- Shows the ratings and connection data of a welding positioner, on the side of its column.
- It needs a clear text field of 260 × 170 mm, readable from standing height.
- It lies on a flat, painted steel wall 12 mm thick, which can take threads.
- Free area on the wall: 445 mm wide and 270 mm high, centred on the plate.
- No load beyond wiping and the odd knock. Welding spatter and grinding dust are normal, and the plate must be replaceable when it gets burnt.
- 30 a year.

A flat sheet is enough, since the wall backs it everywhere. I use 1 mm aluminium 5052, laser cut, which doesn't rust when it is scratched.

The text field sets the size. At 295 × 205 mm there is room for a screw in each corner outside the 260 × 170 mm field. The holes are 3.4 mm for M3, on 281 × 191 mm. That puts them 7 mm from the edges, with 5.3 mm of metal left outside each hole. Screws rather than glue let a burnt plate be changed without scraping the paint. The corners are rounded to 3 mm so that they don't catch a sleeve or a cloth.

The part in CadQuery (millimetres):

```python
"""Data plate."""

import cadquery as cq

CLEARANCE = {3: 3.4, 4: 4.5, 6: 6.6, 8: 9, 10: 11, 12: 13.5, 16: 17.5}


def corners(x, y, centre=(0, 0)):
    return [(centre[0] + i * x, centre[1] + j * y) for i, j in ((1, 1), (-1, 1), (-1, -1), (1, -1))]


NAMEPLATE_T = 1
DATA_PLATE = (295, 205)
DATA_SCREWS = corners(DATA_PLATE[0] / 2 - 7, DATA_PLATE[1] / 2 - 7)

result = (
    cq.Workplane("XY")
    .rect(*DATA_PLATE)
    .extrude(NAMEPLATE_T)
    .edges("|Z")
    .fillet(3)
    .faces(">Z")
    .workplane(origin=(0, 0, NAMEPLATE_T))
    .pushPoints(DATA_SCREWS)
    .hole(CLEARANCE[3])
)
```
